- Holds an infrared emitter in the side of a small drone, and lets its light out only straight ahead: the receiver nearby must see reflections, not the lamp.
- Datum: the seat, a flat face inside the airframe's wall; z outward along the beam.
- Wall: a 5.0 bore, about 4.5 long from the seat to the outside. A rim above it ends at z 6.1, and nothing may stand out further.
- Emitter: 2.9 diameter, 4.3 long with a round tip, on a 3.7 flange 0.8 thick. It goes in from inside and is glued. An opaque sleeve, 4.2 across, is then shrunk over its flange and legs, and stops the light that would leak out behind the hood.
- A rib of the upper shell stands behind the seat at z −1.2, from 2.25 off the axis outward.
- Load: finger knocks from outside.
- 400,000 a year.

The lamp must not shine sideways, so this is an opaque tube, not a clear window: black ABS, moulded along its axis.

The outside is 5.08 mm for the first 1.6 mm and then tapers to 4.94. It enters the 5.0 mm bore easily and presses tight at the seat. A flange 1 mm thick and 5.6 mm across stops it there. A knock from outside can push it back by only 0.2 mm, until the flange meets the shell's rib.

The bore is 3.0 mm at the back and 2.86 at the mouth. The emitter's flange rests on the back face, which puts its tip 2.3 mm behind the mouth; that recess narrows the beam. The hood ends at z 5.6, inside the rim.

A flat on the flange sinks the scar of the gate, which would otherwise stand out of the round.

The part in CadQuery (millimetres):

```python
"""Waist window."""

import cadquery as cq

PLAY = 0.1
WAIST_D = 5
WAIST_SEAT = 47
WAIST_TIP = 52.6
WAIST_FLANGE = 1
EMITTER_D = 2.9


def make_waist_window():
    """An opaque hood, so that the emitter shines only out of its mouth. Its axis is z, from the seat outward."""
    r, bore, tip = WAIST_D / 2 + 0.04, EMITTER_D / 2 + PLAY / 2, WAIST_TIP - WAIST_SEAT
    window = (
        cq.Workplane("XZ")
        .polyline([(bore - 0.07, tip), (bore, -WAIST_FLANGE), (r + 0.25, -WAIST_FLANGE), (r + 0.25, 0), (r, 0), (r, 1.6), (r - 0.07, tip)])
        .close()
        .revolve(360, (0, 0), (0, 1))
        .faces(">Z")
        .edges(cq.selectors.RadiusNthSelector(-1))
        .fillet(0.7)
    )
    # A flat on the flange sinks the gate
    flat = (
        cq.Workplane("XY")
        .box(2 * WAIST_D, WAIST_D, WAIST_FLANGE, centered=(True, False, False))
        .translate((0, r + 0.02, -WAIST_FLANGE))
    )
    return window.cut(flat)


result = make_waist_window()
```
